The tilting head of a welding positioner is a folded steel box. This part closes its right end and passes the tilt torque from a worm wheel into the box. All positions are from the tilt axis.

- The box's end is 172 mm wide and runs from 42 mm above to 47 mm below the axis. Its walls are 5 mm, its outer corners R10, and it is partly open below. The part is welded to it.
- A hub with an 82 mm flange seats on the outer face; its 45.96 mm pilot reaches 8 mm into the part.
- Four M8 screws on a 66 mm circle, at 45° to the vertical, hold wheel and hub. They reach 10.5 mm past the hub's seat.
- An 8 mm dowel sits 33 mm below the axis.
- Torque: up to 255 N m. The hub also carries about 1.2 kN of weight.
- Screws and dowel must be true to the axis on the finished head.
- Yearly need: 600.

At the screws' 33 mm radius, 255 N m is 7.7 kN. Four M8 screws at about 16 kN preload hold 4 x 16 x 0.15 = 9.6 kN by friction, and the dowel backs them up. The threads set the thickness: 8 mm of S235 gives one screw diameter of engagement, and the pilot's 8 mm fits exactly.

The part is a flat laser-cut plate, 170 x 87 mm with R9 corners. That is 1 mm inside the box's outline all round, which leaves a step for the weld. The centre hole is 46.3 mm, so the pilot still enters if welding pulls the plate a little.

Threads and dowel hole are made only after welding, in a drill jig that centres in the head's spindle bearing seat, a 62 mm bore whose top face is 75 mm above the axis, and lies against the plate's outer face. Drilled earlier, or from the big hole, they would move with the weld. The pilot has 0.17 mm of play all round; where the plate has moved further, the big hole is ground out until the pilot enters. The dowel hole goes right through.

The part in build123d (millimetres):

```python
"""Right end plate."""

from math import cos, radians, sin
from build123d import *

DOWEL_D = 8  # ISO 2338
TIGHT = 0.02
HUB_D = 46
HUB_CIRCLE = 66
HEAD_W = 172
HEAD_TOP = 42
HEAD_BOTTOM = -47
SHELL_T, SHELL_R, END_T, END_STEP = 5, 5, 8, 1
WELD_GAP = 0.3
UP = (Align.CENTER, Align.CENTER, Align.MIN)
CUT = Mode.SUBTRACT


def polar(r, angle):
    return r * cos(radians(angle)), r * sin(radians(angle))


def circle_of(d, count, start=0):
    return [polar(d / 2, start + 360 * k / count) for k in range(count)]


def rounds(d, z0, z1, at=((0, 0),), mode=Mode.ADD, on=Plane.XY):
    with Locations(*[on.location * Pos(x, y, min(z0, z1)) for x, y in at]):
        Cylinder(d / 2, abs(z1 - z0), align=UP, mode=mode)


def holes(d, z0, z1, at=((0, 0),), on=Plane.XY):
    rounds(d, z0, z1, at, CUT, on)


def slab(length, width, radius, z0, z1, at=(0, 0), mode=Mode.ADD, on=Plane.XY):
    with BuildSketch(on.offset(z0)) as outline, Locations(at):
        RectangleRounded(length, width, radius)
    extrude(outline.sketch, z1 - z0, on.z_dir, mode=mode)


HUB_SCREWS, GEAR_DOWEL = circle_of(HUB_CIRCLE, 4, 45), (0, -HUB_CIRCLE / 2)


def end_plate():
    slab(HEAD_W - 2 * END_STEP, HEAD_TOP - HEAD_BOTTOM - 2 * END_STEP, SHELL_R + SHELL_T - END_STEP, 0, END_T, (0, (HEAD_TOP + HEAD_BOTTOM) / 2))
    holes(HUB_D + WELD_GAP, 0, END_T)


with BuildPart() as plate:
    end_plate()
    holes(8, 0, END_T, HUB_SCREWS)
    holes(DOWEL_D + TIGHT, 0, END_T, [GEAR_DOWEL])

result = plate.part
```
